- Covers the place where a servo motor's power lead enters, and holds the lead. The lead leaves toward -x, along the motor.
- Datum: centre of a flat seat on the housing, 27.8 mm along x and 23.8 mm across. Two blind M2 threads lie at y = ±9 mm.
- Inside: a wire window centred at x = 7.3 mm, 6 mm along x and 13 mm across, an earth lug at x = -2.5 mm, and an earth wire whose loop rises 12.1 mm.
- Seal on the seat: 1 mm rubber sheet, to work at 0.8 mm.
- Lead: 7 mm, axis 6.6 mm above the seat, in a rubber sleeve that needs a 9.4 mm hole. Inside the wall follow the sleeve's 1 mm flange, a ferrule flange (11 mm across, 0.5 mm) and a 2.5 mm locking plate that needs a backstop.
- 50 N pull or push on the lead; 220 V inside; IP65.
- Height limit 18 mm.
- 20,000 a year.

With 220 V inside, the box should insulate and not feed a fire: PBT-GF30 V0, moulded, with one slide for the lead's hole.

The earth wire's loop sets the height: 12.5 mm inside and a 1.8 mm roof give 14.3 mm. The plan is 27 × 23 mm, just inside the seat.

The rim ends 0.8 mm above the seat. Round stops, 4 mm across, reach down to the metal at both screws, so the rubber is squeezed by a fifth however hard the screws are turned. M2 × 14 screws sit at 11.5 mm and reach 2.5 mm into the housing, with their heads below the roof.

A pull on the lead presses the 11 mm flange, through the rubber, against the wall round the 9.4 mm hole: 50 N on 25.6 mm² is 2 MPa. For a push, two ribs 1.2 mm thick stand behind the locking plate and leave it 0.1 mm of play.

The model, in FreeCAD:

```python
"""Power outlet box. z = 0 is the seat on the housing; the lead leaves toward -x."""

import math
import FreeCAD as App
import Part
from FreeCAD import Vector

POWER_BOX = (27, 23, 14.3)
POWER_BOX_WALL = 1.8
BOX_DRAFT = 1
BOX_SCREW_Y = 9
BOX_SCREW_SEAT = 11.5
BOX_BOSS_D = 6.6
BOX_STOP_D = 4
GASKET_GAP = 0.8
GROMMET_D = 9.4
OUTLET_H = 6.6
FERRULE_T = 0.5
KEEPER_T, KEEPER_PLAY = 2.5, 0.1
KEEPER_RIB_T, KEEPER_RIB_Y = 1.2, 6.3
BOX_SCREWS = [(0, BOX_SCREW_Y), (0, -BOX_SCREW_Y)]
GROMMET_X = -POWER_BOX[0] / 2 - 0.1
GROMMET_NECK, GROMMET_FLANGE_T = POWER_BOX_WALL + 0.2, 1
FERRULE_X = GROMMET_X + GROMMET_NECK + GROMMET_FLANGE_T
KEEPER_X = FERRULE_X + FERRULE_T


def rounded_rectangle(long, wide, radius, z):
    x, y = long / 2, wide / 2
    i, j = x - radius, y - radius
    m = radius * math.sqrt(0.5)
    return Part.Wire([
        Part.LineSegment(Vector(-i, -y, z), Vector(i, -y, z)).toShape(),
        Part.Arc(Vector(i, -y, z), Vector(i + m, -j - m, z), Vector(x, -j, z)).toShape(),
        Part.LineSegment(Vector(x, -j, z), Vector(x, j, z)).toShape(),
        Part.Arc(Vector(x, j, z), Vector(i + m, j + m, z), Vector(i, y, z)).toShape(),
        Part.LineSegment(Vector(i, y, z), Vector(-i, y, z)).toShape(),
        Part.Arc(Vector(-i, y, z), Vector(-i - m, j + m, z), Vector(-x, j, z)).toShape(),
        Part.LineSegment(Vector(-x, j, z), Vector(-x, -j, z)).toShape(),
        Part.Arc(Vector(-x, -j, z), Vector(-i - m, -j - m, z), Vector(-i, -y, z)).toShape(),
    ])


def drafted_block(long, wide, radius, z, height):
    inset = height * math.tan(math.radians(BOX_DRAFT))
    bottom = rounded_rectangle(long, wide, radius, z)
    top = rounded_rectangle(long - 2 * inset, wide - 2 * inset, radius - inset, z + height)
    return Part.makeLoft([bottom, top], True, True)


def rectangle(x1, x2, y1, y2, z):
    return Part.makePolygon([
        Vector(x1, y1, z), Vector(x2, y1, z), Vector(x2, y2, z), Vector(x1, y2, z), Vector(x1, y1, z)
    ])


def outlet_hole():
    return Part.makeCylinder(
        GROMMET_D / 2, POWER_BOX_WALL + 1.5, Vector(-POWER_BOX[0] / 2 - 1, 0, OUTLET_H), Vector(1, 0, 0)
    )


def power_box_room():
    long, wide, high = POWER_BOX
    ceiling = high - POWER_BOX_WALL
    room = drafted_block(
        long - 2 * POWER_BOX_WALL, wide - 2 * POWER_BOX_WALL, 0.8, GASKET_GAP, ceiling - GASKET_GAP
    )
    for x, y in BOX_SCREWS:
        room = room.cut(Part.makeCone(BOX_BOSS_D / 2, BOX_BOSS_D / 2 + 0.2, ceiling, Vector(x, y, GASKET_GAP)))
    room = room.removeSplitter()
    # upright edges where the screw bosses meet the walls
    room = room.makeFillet(0.8, [
        e for e in room.Edges
        if e.BoundBox.ZLength > 1
        and abs(e.CenterOfMass.x) < BOX_BOSS_D
        and abs(e.CenterOfMass.y) > BOX_SCREW_Y + 0.2
    ])
    room = room.makeFillet(0.5, [e for e in room.Edges if e.CenterOfMass.z > ceiling - 0.001])

    # ribs behind the keeper
    x1 = KEEPER_X + KEEPER_T + KEEPER_PLAY
    x2 = x1 + KEEPER_RIB_T
    y1, y2 = KEEPER_RIB_Y, wide - KEEPER_RIB_Y
    grow = ceiling * math.tan(math.radians(0.5))
    rib = Part.makeLoft([
        rectangle(x1, x2, y1, y2, GASKET_GAP),
        rectangle(x1 - grow, x2 + grow, y1 - grow, y2 + grow, GASKET_GAP + ceiling),
    ], True, True)
    room = room.cut(rib)
    return room.cut(rib.mirror(Vector(0, 0, 0), Vector(0, 1, 0)))


long, wide, high = POWER_BOX
box = drafted_block(long, wide, 0.9, GASKET_GAP, high - GASKET_GAP)
box = box.makeFillet(0.3, [e for e in box.Edges if e.CenterOfMass.z > high - 0.001])
box = box.cut(power_box_room())

for x, y in BOX_SCREWS:
    # stops that set the gasket's squeeze
    box = box.fuse(Part.makeCylinder(BOX_STOP_D / 2, GASKET_GAP, Vector(x, y, 0)))
box = box.removeSplitter()

for x, y in BOX_SCREWS:
    box = box.cut(Part.makeCone(1.1, 1.21, BOX_SCREW_SEAT, Vector(x, y, 0)))

    # screw head slot, open through the side wall
    r = 4.8 / 2
    side = math.copysign(1, y)
    a = Vector(x - r, y, BOX_SCREW_SEAT)
    b = Vector(x + r, y, BOX_SCREW_SEAT)
    out = Vector(0, 4 * side, 0)
    slot = Part.Wire([
        Part.Arc(a, Vector(x, y - r * side, BOX_SCREW_SEAT), b).toShape(),
        Part.LineSegment(b, b + out).toShape(),
        Part.LineSegment(b + out, a + out).toShape(),
        Part.LineSegment(a + out, a).toShape(),
    ])
    box = box.cut(Part.Face(slot).extrude(Vector(0, 0, high - BOX_SCREW_SEAT)))

box = box.cut(outlet_hole())

result = box.removeSplitter()
Part.show(result)
```
